Motor controllers in a drone's wing and booms get hot in flight. We want a part that closes the window below each controller and passes its heat to the outside air.

Datum: middle of the face that touches the controller. The controller covers 22 × 62 mm of that face. The window is 25 × 85 mm. Behind the skin, two blocks take a 2.9 mm tapping screw each, on the long centreline, 37.5 mm either side of the middle. The part may stand out up to 10 mm below the skin.

Heat: about 15 W for minutes at a time. The air crosses the window the short way at about 11 m/s and takes roughly 40 W/m² per kelvin. At 40 °C outside, the face should stay under 100 °C. Rain and dust reach it. Six controllers per aircraft makes 360 a year. Every gram counts.

A bare plate of 24 × 84 mm has 0.002 m² in the air. At 40 W/m²K, 15 W would heat it by about 185 K, so it needs fins.

I mill the part from 6061-T6 bar, which conducts well and leaves no joint between base and fins. The base is 1.5 mm thick and has 0.5 mm of gap round it in the window. Sixteen fins, 1 mm thick and 7 mm high, run across the short way, along the air's path. They add 16 × 2 × 24 × 7 = 5,400 mm², for about 7,400 in all. That gives 3.4 K/W, or 51 K at 15 W: 91 °C on a 40 °C day.

The fins stand at 4 mm pitch. The 3 mm gaps suit a small cutter and let dust and water through. They stop 30.5 mm from the middle, which leaves room for the screw heads at 37.5. The part is 8.5 mm high and weighs about 15 g.

The part in build123d (millimetres):

```python
"""Heat spreader."""

from build123d import *

M3_CLEAR = 3.4
SPREADER = (24, 84, 1.5)
SPREADER_SCREW = 37.5
FINS, FIN_PITCH, FIN_T, FIN_H = 16, 4, 1, 7  # of a heat spreader

# Its fins stand in the air: along the flow under the wing, and along the rotor's wash round a boom
with BuildPart() as spreader:
    with BuildSketch():
        RectangleRounded(*SPREADER[:2], 3)
        with GridLocations(0, 2 * SPREADER_SCREW, 1, 2):
            Circle(M3_CLEAR / 2, mode=Mode.SUBTRACT)
    extrude(amount=-SPREADER[2])
    with BuildSketch(Plane.XY.offset(-SPREADER[2])):
        with GridLocations(0, FIN_PITCH, 1, FINS):
            Rectangle(SPREADER[0], FIN_T)
    extrude(amount=-FIN_H)

result = spreader.part
```
